- Keeps splashes out of the parting between a robot wrist's housing and its removable cap.
- Both rims are flat and parallel, slanted 24° across the round housing, with 2 mm between them when the cap is screwed down.
- Seen square to the rims, the cap's lies 0.9 mm nearer their high end than the housing's. The outer outline that they share is an ellipse of about 93 × 86.3 mm.
- The housing's rim is at least 3.7 mm wide; the plastic cap's is about 2 mm.
- Only three M3 screws, tightened to 0.3 N m, close the joint.
- It must stay with the cap when that comes off, and seal again afterwards.
- Air of 5 to 45 °C, warmer inside; IP54.
- 1,500 a year.

Three lightly tightened screws can't squeeze solid rubber evenly round a 270 mm joint. Closed-cell EPDM foam needs little force: at about 0.05 N/mm², 270 × 3.2 mm takes some 43 N in all.

The foam is 3 mm thick and is squeezed by a third into the 2 mm gap, which also takes up unevenness in both rims. It is cut from self-adhesive sheet with a steel-rule die and stuck to the cap.

The ring measures 92.4 × 85.7 mm outside, 0.3 mm inside the rims' edge so that it doesn't stand out. At 3.2 mm wide it stays on the housing's narrowest rim. It overhangs the thinner cap wall inward, so only part of it is glued and fully squeezed: about 1.9 mm at the rims' low end, and no more than 1.2 mm at the high end, where the slant sets the cap's wall further out.

CAD program (FreeCAD, mm):

```python
"""Small gasket."""

import math
import FreeCAD as App
import Part
from FreeCAD import Vector

EDGE = 0.3  # edge break, and lead-in on thin walls


class SMALL_COUPLING:
    r = 41.5


class SMALL:
    output = SMALL_COUPLING
    belly, top = (43.5, 42), (40, 119)
    rim_z, slant = 75, 24


GASKET, GASKET_GAP, GASKET_WIDTH = 3, 2, 3.2  # white foam, stuck to the cap's rim and squeezed by a third


def sin(a):
    return math.sin(math.radians(a))


def cos(a):
    return math.cos(math.radians(a))


def flank_r(s, z):
    arc = Part.Circle(Vector(s.output.r, 0, 0), Vector(*s.belly, 0), Vector(*s.top, 0))
    return arc.Center.x + math.sqrt(arc.Radius**2 - (z - arc.Center.y) ** 2)


def gasket_outline(s):
    """Centre and half axes of the ellipse that lies just inside the slanted rims of both housing and cap."""
    slope = sin(s.slant) / cos(s.slant)
    high, low = (flank_r(s, s.rim_z + way * s.output.r * slope) / cos(s.slant) for way in (1, -1))
    low -= GASKET_GAP * slope
    return (high - low) / 2, (high + low) / 2 - EDGE, flank_r(s, s.rim_z) - EDGE


def elliptic_disc(x, long, wide):
    ellipse = Part.Ellipse(Vector(x, 0, 0), long, wide)
    return Part.Face(Part.Wire(ellipse.toShape())).extrude(Vector(0, 0, GASKET))


s = SMALL

x, long, wide = gasket_outline(s)
outer = elliptic_disc(x, long, wide)
inner = elliptic_disc(x, long - GASKET_WIDTH, wide - GASKET_WIDTH)

result = outer.cut(inner)
Part.show(result)
```
